Soft polyurethane cable carrier bands are pushed over metal spigots and held there by two screws each. Screws alone would let the band hang on its holes and tear, so the pull has to be spread.

Datum: midway between the two screws, on the band's outer face.

- M3 threads in the spigot, 24 mm apart across the band and 5 mm from the spigot's tip. The shortest spigot is 10 mm long.
- The band's wall between clamp and spigot is 1.5 mm thick. The spigot's threaded floor is 5 mm thick.
- In the shallowest place the clamp lies in a recess 2.5 mm deep, whose side walls stand 17 mm to either side of the datum. Nothing may stand out of it.
- At another band end the clamp lies in a slot through a 3 mm tray. The slot is 34 mm long and 10 mm wide, with full round ends, and its middle is at the datum.
- The band pulls with less than 6 N, but flexes at every stroke.
- 480 a year.

The pull is small, so what matters is even pressure on the soft wall. A flat bar under both screw heads gives that: the band is held by friction over the bar's whole area, and its holes carry little.

The bar is 9 mm wide, which covers nearly all of the 10 mm spigot and stays 0.5 mm inside its edges. With full round ends it is 33 mm long and fits between the recess walls with 0.5 mm to spare at each end, and in the tray's slot with 0.5 mm all round. The round ends also leave no corner to cut the band.

At 2 mm thick it takes a countersunk M3 head flush, since the cone is about 1.7 mm deep, and leaves 0.5 mm free in the recess. An M3 × 8 then has 4.5 mm in the spigot's floor. The bars are laser cut from 5052 sheet, countersunk, tumbled to take the edges off, and anodised.

CAD program (FreeCAD, mm):

```python
"""Band clamp. Presses a band's end on its spigot, so that the band does not hang on its holes"""

import FreeCAD as App
import Part
from FreeCAD import Vector

BAND_SCREW_Y = 12
BAND_CLAMP_W, BAND_CLAMP_T = 9, 2
CLEAR = {2.5: 2.7, 3: 3.4, 4: 4.5, 5: 5.5, 6: 6.6}
HEADS = {"ISO4762": {2.5: (4.5, 2.5, 2), 3: (5.5, 3, 2.5), 4: (7, 4, 3), 5: (8.5, 5, 4), 6: (10, 6, 5)},
         "ISO7380": {3: (5.7, 1.65, 2), 4: (7.6, 2.2, 2.5)},
         "ISO10642": {3: (6.72, 1.86, 2), 4: (8.96, 2.48, 2.5)}}
BOTH = (-1, 1)


def oval(between, width, height):
    """A slot's shape along y, with its two centres so far apart, extruded up from z = 0."""
    y, r = between / 2, width / 2
    outline = Part.Wire([
        Part.LineSegment(Vector(r, -y, 0), Vector(r, y, 0)).toShape(),
        Part.Arc(Vector(r, y, 0), Vector(0, y + r, 0), Vector(-r, y, 0)).toShape(),
        Part.LineSegment(Vector(-r, y, 0), Vector(-r, -y, 0)).toShape(),
        Part.Arc(Vector(-r, -y, 0), Vector(0, -y - r, 0), Vector(r, -y, 0)).toShape(),
    ])
    return Part.Face(outline).extrude(Vector(0, 0, height))


def turned(*outline):
    """A solid of (radius, z) corners about z."""
    corners = [(0, outline[0][1]), *outline, (0, outline[-1][1]), (0, outline[0][1])]
    profile = Part.Face(Part.makePolygon([Vector(r, 0, z) for r, z in corners]))
    return profile.revolve(Vector(0, 0, 0), Vector(0, 0, 1), 360)


def countersink(at, d, depth):
    rim, hole = HEADS["ISO10642"][d][0] / 2, CLEAR[d] / 2
    return turned((rim, 0), (hole, hole - rim), (hole, -depth)).translated(at)


part = oval(2 * BAND_SCREW_Y, BAND_CLAMP_W, BAND_CLAMP_T)
for s in BOTH:
    part = part.cut(countersink(Vector(0, s * BAND_SCREW_Y, BAND_CLAMP_T), 3, BAND_CLAMP_T))

result = part
Part.show(result)
```
